- Window of a dial indicator, through which the user reads the scale and two hands.
- Goes into a plastic bezel from behind: through a 37.5 mm bore, then into a 37.3 mm seat that ends at a lip with a 36.9 mm opening.
- A spacer ring, 36.5 mm inside and 37.5 mm outside, pushes on its rim from behind with 3.6 N.
- On the axis, a hand's hub 3.4 mm across ends 1.1 mm behind the lip's rear face.
- A thumb pressing with 20 N must not bring the window onto the hub.
- It may stand up to 3.5 mm in front of the lip's rear face.
- It must stay in place without rattling and keep dust out.
- Workshop at 10 to 40 °C, no coolant; 20,000 a year.

The hub leaves no room for a flat pane of useful thickness: one 1.2 mm thick would reach 0.1 mm past the hub's top. The window is therefore domed by 1.1 mm, which gives 1 mm of clearance and makes it stiffer than a flat pane. By estimate it takes about 30 N to reach the hub; that needs a test.

It is injection-moulded in clear acrylic, with one wall thickness of 1.2 mm throughout, so that it shrinks evenly and does not distort the view. The gate can sit on the rim, where the lip hides it; its stub must be cut flush, because the rim's edge presses into the seat.

The rim is 37.38 mm across. It passes the 37.5 mm bore freely and presses into the seat with 0.08 mm of interference, which holds it and closes the gap to dust. The dome begins at radius 18.2, so the spacer bears on a flat rim. The top stands 1.1 mm in front of the lip's rear face.

The model, in CadQuery:

```python
"""Crystal. z = 0 is the rim's rear face; the lip's rear face is at z = 1.2, and +z points to the user."""

import math

import cadquery as cq

BEZEL_BORE = 37.5
CRYSTAL_SEAT = BEZEL_BORE - 0.2
CRYSTAL_D = CRYSTAL_SEAT + 0.08
CRYSTAL_T = 1.2
DOME_R = 18.2
DOME_H = 1.1

sphere_r = (DOME_R**2 + DOME_H**2) / (2 * DOME_H)
mid_x = DOME_R / 2
mid_z = DOME_H - sphere_r + math.sqrt(sphere_r**2 - mid_x**2)

crystal = (
    cq.Workplane("XZ")
    .moveTo(0, DOME_H)
    .threePointArc((mid_x, mid_z), (DOME_R, 0))
    .lineTo(CRYSTAL_D / 2, 0)
    .lineTo(CRYSTAL_D / 2, CRYSTAL_T)
    .lineTo(DOME_R, CRYSTAL_T)
    .threePointArc((mid_x, mid_z + CRYSTAL_T), (0, DOME_H + CRYSTAL_T))
    .close()
    .revolve(360, (0, 0, 0), (0, 1, 0))
)

result = crystal
```
